This is a side wall of a welded blast chamber that is lined with rubber and rides on a crawler in wet grit. Measured in mm from its lower front corner, rearward/up, its neighbours meet it along lines through 0/0, 255.5/0, 319/110, 182/189 and 0/84: tray below, folded back (outside bend radius 6 at 319/110), roof and front plate. Outside, a thick side plate lies flat against it and is fastened by five welded bosses, with 8 mm spigots and 10 mm shoulders, at 38/17, 140/20, 215/20, 278/104 and 172/152; up to 570 N passes through them in the wall's plane. Both walls together make 200 a year.

The neighbours give the outline, so the choices left are material, thickness and how the bosses sit. Stainless 304 welds well and resists rust in wet grit.

The rubber takes the wear, so the sheet only carries load. At 2 mm, even one boss taking all 570 N bears on 8 × 2 = 16 mm², which is 36 MPa.

Each boss has an 8.2 mm seat. Its spigot drops in and is welded flush inside, where the lining must lie flat, while its shoulder rests on the outer face. The holes therefore locate the bosses without a separate jig.

The corner at the back's fold is rounded to 6 mm to follow the bend, so the weld has no gap to fill. Everything is cut in one laser pass, and the flat wall can be turned over for the other side.

The part in FreeCAD (millimetres):

```python
"""Chamber side, flat on z = 0: x runs rearward and y up, and the wall's lower front corner lies at -490/52."""

import math
import FreeCAD as App
import Part
from FreeCAD import Vector


def sin(degrees):
    return math.sin(math.radians(degrees))


def cos(degrees):
    return math.cos(math.radians(degrees))


SLOPE, SLOPE_Z = 30, 436.5  # the roof's slope, and the height over the origin of a plane parallel to the roof
NOSE = App.Placement(Vector(0, 0, SLOPE_Z), App.Rotation(Vector(1, 0, 0), SLOPE))  # y up the slope, z off it
NOZZLE_AT = (-197, 221)
NOZZLE_RAKE = 60
SWEEP = App.Placement(Vector(0, *NOZZLE_AT), App.Rotation(Vector(1, 0, 0), NOZZLE_RAKE))  # y runs up the back's lower part, z up its upper part, beyond the fold


def seen(plane, y, z):
    """A point of a tilted plane as the outline's x and y: rearward and up."""
    point = plane.multVec(Vector(0, y, z))
    return point.y, point.z


SHEET_T = 3
WALL_T = 2
TRAY_TOP = 52
BOSS_SEAT = 8.2
FRONT_Y = -490
MOUTH_Y = -38
BACK_Z = -52
ROOF_Z = -15
BACK_FOOT = (TRAY_TOP - NOZZLE_AT[1] - BACK_Z * cos(NOZZLE_RAKE)) / sin(NOZZLE_RAKE)


def under_roof(y, depth):
    """The z on SWEEP at which this y lies so deep under the roof's top."""
    start = NOSE.inverse().multVec(SWEEP.multVec(Vector(0, y, 0)))
    return (ROOF_Z - depth - start.z) / cos(NOZZLE_RAKE - SLOPE)


ROOF_Y = (FRONT_Y + ROOF_Z * sin(SLOPE)) / cos(SLOPE)
TOOL_SCREWS = [(-452, 69), (-350, 72), (-275, 72), (-212, 156), (-318, 204)]
BACK_CORNER = seen(SWEEP, MOUTH_Y, BACK_Z)
SIDE_OUTLINE = [
    (FRONT_Y, TRAY_TOP),
    seen(SWEEP, BACK_FOOT, BACK_Z),
    BACK_CORNER,
    seen(SWEEP, MOUTH_Y, under_roof(MOUTH_Y, 0)),
    seen(NOSE, ROOF_Y, ROOF_Z),
]

points = [Vector(x, y, 0) for x, y in SIDE_OUTLINE]
side = Part.Face(Part.makePolygon(points + points[:1])).extrude(Vector(0, 0, WALL_T))

# round the back's upper corner
corner = Vector(*BACK_CORNER, WALL_T / 2)
side = side.makeFillet(2 * SHEET_T, [e for e in side.Edges if e.CenterOfMass.distanceToPoint(corner) < 0.01])

# screw holes
side = side.cut([Part.makeCylinder(BOSS_SEAT / 2, WALL_T, Vector(x, y, 0)) for x, y in TOOL_SCREWS])

result = side
Part.show(result)
```
